Inside a robot's wrist, drive must turn a right angle and then enter the last reducer. One upright shaft does both. Sizes in mm along it, from the point where the two shafts' axes cross.

- Incoming bevel: 1:1, module 3.5, 16 teeth, 25 degree stub teeth, face 10.
- Reducer's gear: module 2, 25 teeth, 20 degrees, axis 42 away, teeth from 124 to 138.
- Bearings: 40 × 62 × 12 at 38–50 and 40 × 68 × 15 at 90–105, pressed on from the reducer's end, with a loose spacer, 40 long, between their inner rings.
- The shaft enters its housing bevel first, through the 62 bearing bore.
- 53 N m at peak, both ways; 2,700 rpm; grease.
- 100 a year.

The distance of 42 mm leaves 17 teeth for the pinion. Its tips measure 38 mm, so both 40 mm bearings slide over it. Its root is only 29 mm across, too little for a separate keyed gear on a useful shaft. I therefore cut bevel, shaft and pinion in one piece.

The bevel's largest diameter is 60 mm and passes the 62 bore. Behind it a 46 mm collar stops the first bearing at 38, and the spacer stops the second at 90. One ground seat serves both bearings. Past it the shaft drops to 28, under the pinion's root, so that the hob runs out.

The pinion is the weak place: 53 / 0.017 = 3.1 kN on 14 mm of face gives about 3,100 / (14 × 2 × 0.30) = 370 MPa at the root. That calls for case-hardened 16MnCr5. The bevel teeth are milled, and lapped with their mate after hardening.

CAD program (CadQuery, mm):

```python
"""J6 bevel gear."""

import math
import cadquery as cq

TIGHT = 0.012
B6008 = (40, 68, 15)
J6_BEARINGS = (38, 90)
J6_CLIP = J6_BEARINGS[1] + B6008[2]
EDGE = 0.4

# A straight bevel gear of a 1:1 pair, with stub teeth at 25 degrees. Its apex is the origin, and its back lies along +z.
BEVEL_MODULE, BEVEL_COUNT, BEVEL_FACE, BEVEL_BACK, BEVEL_LASH = 3.5, 16, 10, 34, 0.06
TOE_SHARE = 1 - BEVEL_FACE * math.sqrt(2) / (BEVEL_MODULE * BEVEL_COUNT)

# Involute teeth at 20 degrees, from z0 to z1, with one on +x.
PINION_MODULE, PINION_COUNT, PINION_Z0, PINION_Z1, PINION_LASH = 2, 17, 124, 138, 0.08
PINION_RADIUS = PINION_MODULE * PINION_COUNT / 2
PINION_TIP = PINION_MODULE * (PINION_COUNT + 2)


def polar(r, angle):
    return r * math.cos(math.radians(angle)), r * math.sin(math.radians(angle))


def half_tooth(radius, thick, r, pressure=20):
    """Half the angle, in degrees, that an involute tooth takes up at r."""
    involute = [math.tan(a) - a for a in (math.radians(pressure), math.acos(min(radius * math.cos(math.radians(pressure)) / r, 1)))]
    return math.degrees(thick / 2 / radius + involute[0] - involute[1])


def on_cone(height, share=1):
    """Radius and z of a point that stands so high over the pitch cone, at a share of the way from apex to heel."""
    r = BEVEL_MODULE * BEVEL_COUNT / 2
    return share * (r + height / math.sqrt(2)), share * (r - height / math.sqrt(2))


def make_blank():
    """The turned gear and its shank, with the square edges broken."""
    toe, front = on_cone(0.8 * BEVEL_MODULE, TOE_SHARE)
    tip, crown = on_cone(0.8 * BEVEL_MODULE)
    dish, floor = on_cone(-1.5 * BEVEL_MODULE, TOE_SHARE)
    heel, root = on_cone(-1.35 * BEVEL_MODULE)
    shoulder, seat, neck, pinion = 46 / 2, (B6008[0] + TIGHT) / 2, 28 / 2, PINION_TIP / 2
    return (
        cq.Workplane("XZ")
        .polyline([
            (toe, front),
            (tip, crown),
            (heel, root),
            (heel, BEVEL_BACK - EDGE),
            (heel - EDGE, BEVEL_BACK),
            (shoulder, BEVEL_BACK),
            (shoulder, J6_BEARINGS[0] - EDGE),
            (shoulder - EDGE, J6_BEARINGS[0]),
            (seat, J6_BEARINGS[0]),
            (seat, J6_CLIP - EDGE),
            (seat - EDGE, J6_CLIP),
            (neck, J6_CLIP),
            (neck, PINION_Z0),
            (pinion - EDGE, PINION_Z0),
            (pinion, PINION_Z0 + EDGE),
            (pinion, PINION_Z1 - EDGE),
            (pinion - EDGE, PINION_Z1),
            (0, PINION_Z1),
            (0, floor),
            (dish - 0.5, floor),
            (toe - 0.5, front),
        ])
        .close()
        .revolve(360, (0, 0), (0, 1))
    )


def mitre_flank():
    """Half of a gap at the heel, as (across, height over the pitch cone): the bottom of its round root, then three points of its flank."""
    radius = BEVEL_MODULE * BEVEL_COUNT / math.sqrt(2)
    flank = []
    for height in (-0.62 * BEVEL_MODULE, 0.1 * BEVEL_MODULE, 0.9 * BEVEL_MODULE):
        angle = 180 / BEVEL_COUNT / math.sqrt(2) - half_tooth(radius, math.pi * BEVEL_MODULE / 2 - BEVEL_LASH, radius + height, 25)
        along, across = polar(radius + height, angle)
        flank.append((across, along - radius))
    across, height = flank[0]
    r = across / math.cos(math.radians(15))
    return [(0, height + r * math.sin(math.radians(15)) - r), *flank]


def make_mitre_gap():
    sections = []
    for share in (TOE_SHARE - 0.05, 1.05):
        r, z = on_cone(0, share)
        bottom, *right = [(share * across, -share * height) for across, height in mitre_flank()]
        left = [(-u, v) for u, v in right]
        section = (
            cq.Workplane(cq.Plane((r, 0, z), (0, 1, 0), (1, 0, 1)))
            .moveTo(*left[0])
            .threePointArc(bottom, right[0])
            .threePointArc(right[1], right[2])
            .lineTo(*left[2])
            .threePointArc(left[1], left[0])
            .close()
        )
        sections.append(section.val())
    return cq.Workplane(obj=cq.Solid.makeLoft(sections, True))


def make_pinion_gap():
    root, top = PINION_RADIUS - 1.25 * PINION_MODULE, PINION_TIP / 2 + 0.1
    base = max(PINION_RADIUS * math.cos(math.radians(20)), root + 0.1 * PINION_MODULE)
    thick = math.pi * PINION_MODULE / 2 - PINION_LASH
    left = [
        polar(r, 180 / PINION_COUNT - half_tooth(PINION_RADIUS, thick, r))
        for r in (root, base, (base + PINION_RADIUS) / 2 + PINION_MODULE / 4, top)
    ]
    right = [(u, -v) for u, v in left]
    return (
        cq.Workplane("XY", origin=(0, 0, PINION_Z0))
        .moveTo(*right[0])
        .lineTo(*right[1])
        .threePointArc(right[2], right[3])
        .threePointArc((top, 0), left[3])
        .threePointArc(left[2], left[1])
        .lineTo(*left[0])
        .threePointArc((root, 0), right[0])
        .close()
        .extrude(PINION_Z1 - PINION_Z0)
    )


def cut_teeth(body, gap, count):
    for i in range(count):
        body = body.cut(gap.rotate((0, 0, 0), (0, 0, 1), (i + 0.5) * 360 / count))
    return body


gear = make_blank()
gear = cut_teeth(gear, make_mitre_gap(), BEVEL_COUNT)
gear = cut_teeth(gear, make_pinion_gap(), PINION_COUNT)

result = gear
```
